- Two of these cover one stator tooth of a 400 V servo motor, one from each end, and keep its coil off the iron.
- Datum: the tooth's end face; radii from the motor's axis.
- Tooth: 60 mm long, sometimes one 0.35 mm sheet less; stem 9.5 mm wide, shoe 17.4 mm wide up to radius 40.5. Its slot faces have 0.12 mm of epoxy.
- Coil: 39 turns of 1.25 mm wire under tension, up to 10 mm above the end face.
- The capped tooth slides along the axis into a yoke with flats at radius 57. Neighbours stand 30° apart.
- At one end of the tooth, a ring-shaped board rests 12 mm above the end face; notches 3.3 mm wide in its rim start at radius 55.6.
- Up to 155 °C. 240,000 a year.

The wire needs a spool, and the slot needs a thin lining; one moulding does both. PPS-GF40 stands 155 °C and is stiff enough to hold the winding's side pressure.

Skirts line the slot for 29.75 mm. Two of them leave 0.5 mm in the middle, so they never collide on a stack that is one sheet short; the tooth's epoxy covers the iron there. Beside the stem the wall is about 0.8 mm, thin for copper's sake yet still mouldable. Inside and outside both have 0.5° of draft.

Over the tooth's end the cap is 2 mm thick with 2 mm rounded edges, which spares the enamel. Two cheeks rise 12 mm, hold the coil and carry the board. A peg 3 mm wide enters the board's notch and places it.

The outer cheek is trimmed just inside radius 57, so the wound tooth passes through the yoke.

The model, in CadQuery:

```python
"""Insulator. A cap for one end of a tooth (z = 0); its skirts line half of the slots' length."""

from math import radians, tan
import cadquery as cq

DRAFT = 0.5  # degrees; inside and outside narrow toward +z
SLOTS = 12
STACK = 60
TOOTH = 9.5
SHOE_X = 40.5
YOKE_X = 57
LINER, CAP_T, CAP_H, CHEEK, PEG_W, PEG_H = 1.2, 2, 12, 2, 3, 2.5
COIL_X = (SHOE_X + LINER, YOKE_X - 1.6)  # from cheek to cheek
SKIRT = STACK / 2 - 0.25  # the two insulators of a tooth leave room for a stack that is one sheet short
SLOT_COAT = 0.12  # epoxy, which covers the iron at their joint
SLOT_PITCH = 360 / SLOTS


def level(x, z):
    return cq.Workplane("XY", origin=(x, 0, z))


def slot_middle(x):
    """From the middle of a tooth across to the middle of the slot, at x along the tooth."""
    return x * tan(radians(SLOT_PITCH / 2))


def tooth_room():
    """What the insulator leaves free for tooth, shoe and yoke."""
    flare = SKIRT * tan(radians(DRAFT)) + SLOT_COAT
    x = (YOKE_X - SHOE_X) / 2 - flare
    y = TOOTH / 2 + flare
    return (
        level((SHOE_X + YOKE_X) / 2, -SKIRT)
        .polyline([
            (-45, -25), (-x, -25), (-x, -y), (x, -y), (x, -25), (45, -25),
            (45, 25), (x, 25), (x, y), (-x, y), (-x, 25), (-45, 25),
        ])
        .close()
        .extrude(SKIRT, taper=DRAFT)
    )


part = (
    level((SHOE_X + YOKE_X) / 2, -SKIRT)
    .rect(YOKE_X - SHOE_X, TOOTH + 2 * LINER)
    .extrude(SKIRT + CAP_T, taper=DRAFT)
    .faces(">Z").edges("|X").fillet(CAP_T)
)

# cheeks
for x, back, gap in zip(COIL_X, (-1, 1), (0.6, 0)):
    part = part.union(
        level(x + back * CHEEK / 2, -SKIRT)
        .rect(CHEEK, 2 * slot_middle(x - CHEEK) - gap)
        .extrude(SKIRT + CAP_H, taper=DRAFT)
    )

# peg for the link board
part = part.union(
    level(YOKE_X - LINER / 2, CAP_H).rect(LINER, PEG_W).extrude(PEG_H, taper=2)
)

# passes through the yoke
back_plane = cq.Plane(
    origin=(YOKE_X - SLOT_COAT, 0, 0), xDir=(0, 1, 0), normal=(1, 0, tan(radians(DRAFT)))
)
part = part.cut(cq.Workplane(back_plane).rect(50, 100).extrude(10))

result = part.cut(tooth_room())
```
